In an outrunner motor for a drone, the magnets ride inside a spinning ring that closes their magnetic circuit. Design that ring; 12,000 are needed yearly.

Take the shoulder of the aluminium cap above it as datum.
- The ring is bonded on the cap's spigot, 30.86 mm in diameter and 3.3 mm long, and butts against the shoulder. The cap's rim is 33.5 mm across.
- Fourteen magnets, each 0.4 g, 5.5 mm wide and 1.2 mm thick, are bonded inside it from 1.5 to 9.5 mm below the shoulder. Their outer faces lie on the spigot's diameter, and their upper 1.8 mm stand in slots through the spigot.
- They face a stator 7 mm long, with about 1.2 T in the gap.
- The arm's surface lies 17 mm below the shoulder.
- Speed is 17,000 rpm, in open air and light rain.

The ring has to carry flux, so it is steel; aluminium would leave the circuit open. A free-cutting grade turns quickly from tube, and bore and outside come from one chucking, which keeps it in balance.

Each section carries half a magnet's flux: 1.2 x 2.75 x 7 / (1.3 x 10) = 1.8 T with a 1.3 mm wall and 10 mm length. A 1.0 mm wall would be asked for 2.3 T, beyond what such steel carries.

The bore is 30.9 mm, which leaves 0.02 mm all round for adhesive. The outside is 33.5 mm, flush with the cap. The ring runs 0.5 mm past the magnets' lower ends.

At full speed the magnets press outward into the ring. Their pull and the ring's own come to about 10 MPa, so strength does not set the wall. A 0.3 mm chamfer in the upper bore leads it on to the spigot. The outside is painted against rust. The bore is left bare for the adhesive, and paint on the outside alone would let rain reach steel in the 1.4 mm strips between the magnets and in the 0.5 mm below them. So these are brushed with epoxy lacquer once the magnets are bonded, and the coat runs over the ring's lower end to meet the paint. About 0.03 mm thick, it stays more than 1 mm behind the magnets' inner faces, clear of the stator. It goes on before the rotor is balanced.

CAD program (OpenSCAD, mm):

```openscad
// Flux ring. Its origin lies on its lower end, 10 mm below the cap's shoulder, with Z up toward the cap. RING_Z counts from the arm's surface.

$fn = 96;

RING_D = 33.5;
RING_BORE = 30.9;
RING_Z = [7, 17];
RING_CHAMFER = 0.6;

r = RING_D / 2;
bore = RING_BORE / 2;  // the bore stays bare for the adhesive; what the magnets leave open is lacquered after bonding
h = RING_Z[1] - RING_Z[0];

// A solid of revolution about Z from (radius, z) corners.
module turned(profile) {
    rotate_extrude()
        polygon(profile);
}

turned([
    [bore, 0],
    [r - RING_CHAMFER, 0],
    [r, RING_CHAMFER],
    [r, h - 0.2],
    [r - 0.2, h],
    [bore + 0.3, h],
    [bore, h - 0.3]
]);
```
